- Holds up the rear edge of a service platform above a machine housing.
- Below: the housing's flat roof, 3,650 mm above the floor. Above: the platform's joists, with their undersides at 4,895 mm.
- Two joists meet over the post, both 50 mm wide. One runs along the platform's edge. The other butts against it at a right angle and needs support at its end. The plane in which they meet passes through the post's axis.
- A beam 140 mm high lies on the roof, 80 mm from the axis, on the edge joist's side.
- Load: the platform weighs about 6 t with its equipment, people and 3 t of shot. It stands on six posts; if only four bear, each takes 6,000 × 9.81 / 4 = 15 kN.
- Indoors, dusty, some vibration from the machinery above.
- Two per machine, so 40 a year.

The post is a short strut between two level faces. A stock square tube, 100 × 100 × 5 in S235, sawn to 1,245 mm and painted, does this without any fittings: both ends are welded.

The joists set the width. The edge joist takes 50 mm of the post's top and the end of the other joist takes the remaining 50 mm, so both stand on steel. On an 80 mm tube each would have only 40 mm.

Strength is no issue. The section has about 1,860 mm², so 15 kN gives 8 MPa. The length is only 32 times the section's radius of gyration, 39 mm, so the post is far from buckling. The same width also makes it stiff against sway, and a square tube is equally stiff in both directions.

Its face stays 30 mm clear of the beam on the roof.

The part in OpenSCAD (millimetres):

```openscad
// Rear post, drawn lying along X. Its foot, which stands on the roof, is at x = 0.

$fn = 96;

CLEANER_TOP = 3650;
DECK_Z = 5000;
DECK_T = 5;
JOIST = [50, 100, 6];
POST = [100, 5];
JOIST_Z = DECK_Z - DECK_T - JOIST[1];

length = JOIST_Z - CLEANER_TOP;

module centred(u, v, r) {
    offset(r = r) offset(delta = -r) square([2 * u, 2 * v], center = true);
}

// A hollow section (side, wall) along X.
module box_tube(size, length) {
    u = size[0] / 2;
    t = size[1];
    rotate([90, 0, 90])
        linear_extrude(height = length)
            difference() {
                centred(u, u, 1.5 * t);
                centred(u - t, u - t, 0.5 * t);
            }
}

box_tube(POST, length);
```
